In a freezer's compressor bay, the 230 V parts need a cover that fingers cannot get past and that can be earthed, 2,000 a year. On a steel plate, with x and y measured from the centre of the covered area and y toward the rear, stand a power supply (51 × 62.5, 28 high) at (0, −49), a relay (60 × 45, 23 high) at (0, 21) and an earth bar (9 × 66, 12 high) at (39, −21), with wires above them. A snap-in mains inlet for a 1 mm panel faces the rear at x = −20, 32 above the plate, in a cut-out of 27.5 × 32, and reaches 32 inward; two cable grommets need 12 mm holes, one in the right wall and one in the rear. M4 threads in the plate lie at (−59, −59) and (59, 66), and 136 × 190 × 80 high is free.

The plate already closes the underside, so the cover is a five-sided box open at the bottom: 100 wide, 178 long and 60 high. That clears the tallest part by 31, enough for wires to bend over the terminals. The length leaves 13.5 mm between the inlet's rear tabs and the relay.

Galvanised sheet of 0.91 suits an inlet made for a 1 mm panel, contains a fault without burning, and is earthed through its screws. It is laser cut with all openings and folded down on four sides. The vertical corners stay open by about 1.3 mm, too narrow for a finger, so nothing is welded.

The long sides end in feet 16 wide. Two screws in opposite corners hold the box. For service the mains cord is unplugged first, as the box loses its earth once it is unscrewed. The leads of the inlet and the cables in the grommets still tie it to the parts inside: it lifts only as far as their slack allows, and comes right off once they are undone. Both grommet holes sit 42 above the plate, over the parts inside.

CAD program (build123d, mm):

```python
"""Mains box. The origin is the freezer's: the covered area's centre is at x = -195, y = 499, and the plate's top at z = 20."""

from itertools import pairwise
from build123d import *

BOX_T = 0.91
BASE = 20
BOX_X, BOX_W, BOX_Y, BOX_H, BOX_FOOT = -195, 100, (410, 588), 60, 16
BOX_SCREWS = [(BOX_X + s * (BOX_W / 2 + 9), y) for s, y in ((-1, 440), (1, 565))]
INLET_AT, INLET_CUT = (-215, BOX_Y[1], 52), (27.5, 32)  # IEC 60320 C14
MAINS_OUT, SIGNAL_OUT, GROMMET_D = (BOX_X + BOX_W / 2, 552, 62), (-170, BOX_Y[1], 62), 12
CLEAR = {3: 3.4, 4: 4.5, 5: 5.5, 6: 6.6, 8: 9}
X, Y, Z = (1, 0, 0), (0, 1, 0), (0, 0, 1)
LEFT = (-1, 0, 0)
CUT = Mode.SUBTRACT


def at(point, way=Z):
    """A place whose z axis points the given way."""
    return Plane(point, x_dir=Y if way in (X, LEFT) else X, z_dir=way).location


def holes(d, way, points, reach=8):
    with Locations(*[at(p, way) for p in points]):
        Cylinder(d / 2, 2 * reach, mode=CUT)


def fold(way, span, t, *corners, r=None):
    """Sheet bent at the corners with an inside radius of r, or else t; it lies left of their line."""
    r = r or t
    line = [Vector(p) for p in corners]
    normals = [(b - a).normalized().rotate(Axis.Z, 90) for a, b in pairwise(line)]
    turns = list(pairwise([normals[0], *normals, normals[-1]]))
    other = [p + (a + b) * t / (1 + a.dot(b)) for p, (a, b) in zip(line, turns)]
    plane = {X: Plane.YZ, Y: Plane.XZ, Z: Plane.XY}[way]
    with BuildSketch(Plane(Vector(way) * span[0], plane.x_dir, plane.z_dir)) as section:
        Polygon(*line, *other[::-1], align=None)
        for p, q, (a, b) in list(zip(line, other, turns))[1:-1]:
            for corner, radius in zip((p, q) if a.cross(b).Z > 0 else (q, p), (r + t, r)):
                fillet(section.vertices().sort_by_distance(corner)[0], radius)
    extrude(section.sketch, amount=span[1] - span[0], dir=way)


t, top = BOX_T, BASE + BOX_H
left, right, (near, far) = BOX_X - BOX_W / 2, BOX_X + BOX_W / 2, BOX_Y
with BuildPart() as box:
    fold(Y, (near + 2 * t, far - 2 * t), t, (right + BOX_FOOT, BASE + t), (right, BASE + t), (right, top), (left, top), (left, BASE + t), (left - BOX_FOOT, BASE + t))
    fold(X, (left + 2 * t, right - 2 * t), t, (far, BASE + 0.5), (far, top), (near, top), (near, BASE + 0.5))
    with Locations(at(INLET_AT, Y)):
        Box(*INLET_CUT, 4, mode=CUT)
    holes(GROMMET_D, X, [MAINS_OUT])
    holes(GROMMET_D, Y, [SIGNAL_OUT])
    holes(CLEAR[4], Z, [(*p, BASE) for p in BOX_SCREWS])

result = box.part
```
